A sprocket hub is slid onto a 32 mm shaft and keyed to it; this piece holds it there and shuts the open end of the keyway against muddy water. The hub's end is 55.7 mm across, with a 1 mm chamfer, a keyway that reaches 19.3 mm from the axis and an O-ring in a groove between 45 and 49 mm diameter, while the shaft ends 1 mm below that face and has a central M10 thread, whose bolt comes with a sealing washer of 16 mm. The key takes all the torque, stones may strike the outside, and 400 are needed a year.

A plain disc meets all of this, so it is laser-cut from S235, tumbled to take off the burr and powder coated.

Its 54 mm diameter covers the O-ring's groove with 2.5 mm to spare all round and stays just inside the hub's edge, where nothing can catch it. The O-ring lies outside the keyway's reach of 19.3 mm, so one ring closes both bore and keyway.

The shaft stops short of the hub's face, so the bolt presses the cap onto the hub and not onto the shaft. That is what clamps the hub, but it also means that the disc bridges the 32 mm bore and is bent by the bolt. It is therefore 5 mm thick. The 10.5 mm hole passes the M10 bolt, and the sealing washer closes the gap around it.

The part in FreeCAD (millimetres):

```python
"""Hub cap."""

import FreeCAD as App
import Part
from FreeCAD import Vector

HUB_CAP_D = 54
HUB_CAP_T = 5

d = HUB_CAP_D
hole_d = 10.5
t = HUB_CAP_T

plate = Part.makeCylinder(d / 2, t)
plate = plate.cut(Part.makeCylinder(hole_d / 2, t))

result = plate
Part.show(result)
```
